We need the piece that hangs a floor robot's rear axle under its floor plate. There are two per robot, so 4,000 a year.

Heights are from the floor. The floor plate's underside is at 251 mm. The axle's crossbar is a 40 mm square steel tube with its top at 154 mm. Your piece stands on the axle line, 170 mm from the robot's middle, and is welded to both. The whole frame is then powder coated.

The wheel stands 250 mm from the middle, with its axle 70 mm above the floor. It brings 740 N upward and, at a sill, its drive adds 500 N fore and aft at floor level. The tyre's inner face is at 221 mm. The underside gets wet with detergent.

The two faces leave 97 mm, so the post is a plain length of S235 square tube, 40 × 40 × 3, sawn square.

At its top it sees 740 × 80 mm = 59 N m sideways and 500 × 251 mm = 126 N m fore and aft. With a section modulus of 4.7 cm³ that adds up to about 40 MPa, far below yield. A smaller tube would carry it, but at 40 mm the post's walls stand over the crossbar's side walls and don't bend its top.

Both ends are welded shut. A 5 mm hole halfway up one face lets the hot gas out during welding. Left open, it would let detergent into the bare inside, and the 46 mm below it can't drain. So a closed-end steel blind rivet, 4.8 mm, for a 3 mm grip, seals it after welding, before the frame is washed for coating. The powder then covers its head. No other machining is needed.

The model, in FreeCAD, shows the tube as it goes to the welder, with the vent open:

```python
"""Axle post. z = 0 is its lower end, on the crossbar, 154 mm above the floor."""

import FreeCAD as App
import Part
from FreeCAD import Vector

FLOOR_Z = 251
BAR = 40
BAR_WALL = 3
BAR_Z = 114


def rounded_bar(width, radius, length):
    """A square bar along z, centred on the axis, with rounded long edges."""
    bar = Part.makeBox(width, width, length, Vector(-width / 2, -width / 2, 0))
    return bar.makeFillet(radius, [e for e in bar.Edges if e.BoundBox.ZLength > length / 2])


long = FLOOR_Z - BAR_Z - BAR

tube = rounded_bar(BAR, 2 * BAR_WALL, long)
tube = tube.cut(rounded_bar(BAR - 2 * BAR_WALL, BAR_WALL, long))

# vent; a 4.8 mm closed-end blind rivet seals it after welding
vent = Part.makeCylinder(5 / 2, 2 * 6, Vector(BAR / 2 - 6, 0, long / 2), Vector(1, 0, 0))
tube = tube.cut(vent)

result = tube
Part.show(result)
```
